This shaft joins a servomotor's rotor to its belt pulley at up to 3,000 rpm; distances count from the motor's mounting face. It runs in a ball bearing of 10 mm bore from 1.5 to 9.5 mm behind that face and one of 8 mm bore from 64 to 71 mm. Between them sit toothed steel rings with 11 mm holes and keys 2.98 mm wide whose tips lie 4.6 mm from the axis, packed with two axially magnetised rings from 13.2 mm over a length of 47 mm, or at most 48.3 mm, and an aluminium spacer 2 mm long with a 10.93 mm hole is pressed on behind them; in front, a clamping bush of 8 mm bore grips from 9.2 to 20.2 mm ahead of the face. The belt pulls 230 N across it 15.9 mm ahead of the face and up to 1.8 N m round it, with 80 N along it, and 5,000 are needed a year.

Magnetic steel would short the two ring magnets, so I use austenitic 303, which also turns well. It is turned from bar, and its diameters are ground between centres that stay in both ends.

Before notches are counted, the highest stress is where the 8 mm end begins to rise to the front journal: 230 x 15.2 / 50.3 = 69 MPa in bending. A 30 degree taper blended at 2 mm radius keeps the notch mild there. With notches, the worst section is the 0.5 mm radius groove behind the collar, where the keyway ends too: 230 x 21.4 x 54 / 62 / 97 = 44 MPa, or about 130 MPa with a notch factor of 3. 303 bears about 240 MPa in reversed bending, so it holds.

A 13.5 mm collar between 9.5 and 13.2 mm stops the front bearing on one side and the rotor pack on the other. Behind it a 10.97 mm seat leaves 0.03 mm for bonding the rings. Its end at 64 mm is the rear bearing's shoulder, so the length of the pack never moves that bearing. One keyway, 3 mm wide with its floor 4.4 mm from the axis, runs out at that shoulder, so every ring slides on from behind. Round relief grooves let the grinding wheel finish at each shoulder.

The part in CadQuery (millimetres):

```python
"""Shaft. z = 0 lies in the mounting face. The collar stops the front bearing and the cups (the toothed steel rings), the seat's end the rear bearing; both ends keep their centre holes."""

import math
import cadquery as cq

SHEET, STATOR_SHEETS = 0.5, 106
STACK = SHEET * STATOR_SHEETS  # the stator's length, which places the rear bearing
FRONT_ID = 10
FRONT_W = 8
REAR_ID = 8
REAR_W = 7
JOURNAL_GRIP = 0.004
FRONT_JOURNAL, REAR_JOURNAL = FRONT_ID + JOURNAL_GRIP, REAR_ID + JOURNAL_GRIP
FRONT_L = 11
SPIGOT_H = 1.6
ROTOR_HOLE, BOND_PLAY = 11, 0.03
CUP_SEAT = ROTOR_HOLE - BOND_PLAY  # ground; the cups slide on and are bonded
KEYWAY_W = 3
KEYWAY_FLOOR = 4.4
COLLAR_D = 13.5
SHAFT_D, SHAFT_OUT, SHAFT_CHAMFER = 8, 20.6, 0.4  # NEMA 23 shaft
CENTRE_D, CENTRE_ANGLE = 2.6, 60
TAPER_ANGLE, TAPER_R = 30, 2  # from the output end up to the front journal
RELIEF_TOOL_R, JOURNAL_RELIEF, SEAT_LEAD, SEAT_LEAD_L = 0.5, 0.15, 0.2, 0.5  # round grooves at the shoulders, and the cups' lead-in
STATOR_Y = FRONT_L
REAR_Y = STATOR_Y + STACK
FRONT_BEARING_Y, REAR_BEARING_Y = 1.5, REAR_Y  # each inner ring bears on a shoulder of the shaft, whatever the cups' length
JOURNAL_Y = FRONT_BEARING_Y - 0.5
COLLAR_Y = FRONT_BEARING_Y + FRONT_W
ROTOR_Y = STATOR_Y + SPIGOT_H + 0.6
WAVE_Y = REAR_BEARING_Y + REAR_W
SHAFT_END = WAVE_Y + 0.5


def tan(angle):
    return math.tan(math.radians(angle))


def taper_y():
    """Where the shaft's output end begins to rise to the front journal."""
    return JOURNAL_Y - (FRONT_ID - SHAFT_D) / 2 / tan(TAPER_ANGLE)


def relief_length(depth):
    """Length of a round groove in a ground diameter, from its shoulder."""
    return RELIEF_TOOL_R + math.sqrt(depth * (2 * RELIEF_TOOL_R - depth))


r, front, collar, seat, rear, c = SHAFT_D / 2, FRONT_JOURNAL / 2, COLLAR_D / 2, CUP_SEAT / 2, REAR_JOURNAL / 2, SHAFT_CHAMFER
centre = CENTRE_D / 2 / tan(CENTRE_ANGLE / 2)
relief_floor = 1.3 * RELIEF_TOOL_R  # where a groove's floor ends, from its shoulder

# the taper's true angle follows from the journal's ground diameter
taper = math.atan2(front - r, JOURNAL_Y - taper_y())
blend = TAPER_R * math.tan(taper / 2)

shaft = (
    cq.Workplane("XZ")
    .moveTo(0, centre - SHAFT_OUT)
    .lineTo(CENTRE_D / 2, -SHAFT_OUT)
    .lineTo(r - c, -SHAFT_OUT)
    .lineTo(r, c - SHAFT_OUT)
    .lineTo(r, taper_y() - blend)
    .tangentArcPoint((blend * math.sin(taper), blend * (1 + math.cos(taper))))
    .lineTo(front, JOURNAL_Y)
    # front journal and its relief
    .lineTo(front, COLLAR_Y - relief_length(JOURNAL_RELIEF))
    .lineTo(front - JOURNAL_RELIEF, COLLAR_Y - relief_floor)
    .lineTo(front - JOURNAL_RELIEF, COLLAR_Y - RELIEF_TOOL_R)
    .tangentArcPoint((RELIEF_TOOL_R, RELIEF_TOOL_R))
    .lineTo(collar, COLLAR_Y)
    .lineTo(collar, ROTOR_Y)
    # the cups' seat and its relief
    .lineTo(seat, ROTOR_Y)
    .tangentArcPoint((-RELIEF_TOOL_R, RELIEF_TOOL_R))
    .lineTo(seat - RELIEF_TOOL_R, ROTOR_Y + relief_floor)
    .lineTo(seat, ROTOR_Y + relief_length(RELIEF_TOOL_R))
    .lineTo(seat, REAR_BEARING_Y - SEAT_LEAD_L)
    .lineTo(seat - SEAT_LEAD, REAR_BEARING_Y)
    # rear journal and its relief
    .lineTo(rear - JOURNAL_RELIEF + RELIEF_TOOL_R, REAR_BEARING_Y)
    .tangentArcPoint((-RELIEF_TOOL_R, RELIEF_TOOL_R))
    .lineTo(rear - JOURNAL_RELIEF, REAR_BEARING_Y + relief_floor)
    .lineTo(rear, REAR_BEARING_Y + relief_length(JOURNAL_RELIEF))
    .lineTo(rear, SHAFT_END - c)
    .lineTo(rear - c, SHAFT_END)
    .lineTo(CENTRE_D / 2, SHAFT_END)
    .lineTo(0, SHAFT_END - centre)
    .close()
    .revolve(360, (0, 0, 0), (0, 1, 0))
)

keyway = (
    cq.Workplane("YZ", origin=(KEYWAY_FLOOR, 0, (ROTOR_Y + REAR_BEARING_Y) / 2))
    .slot2D(REAR_BEARING_Y - ROTOR_Y + KEYWAY_W, KEYWAY_W, 90)  # the keyway runs out at the rear shoulder
    .extrude(COLLAR_D)
)

result = shaft.cut(keyway)
```
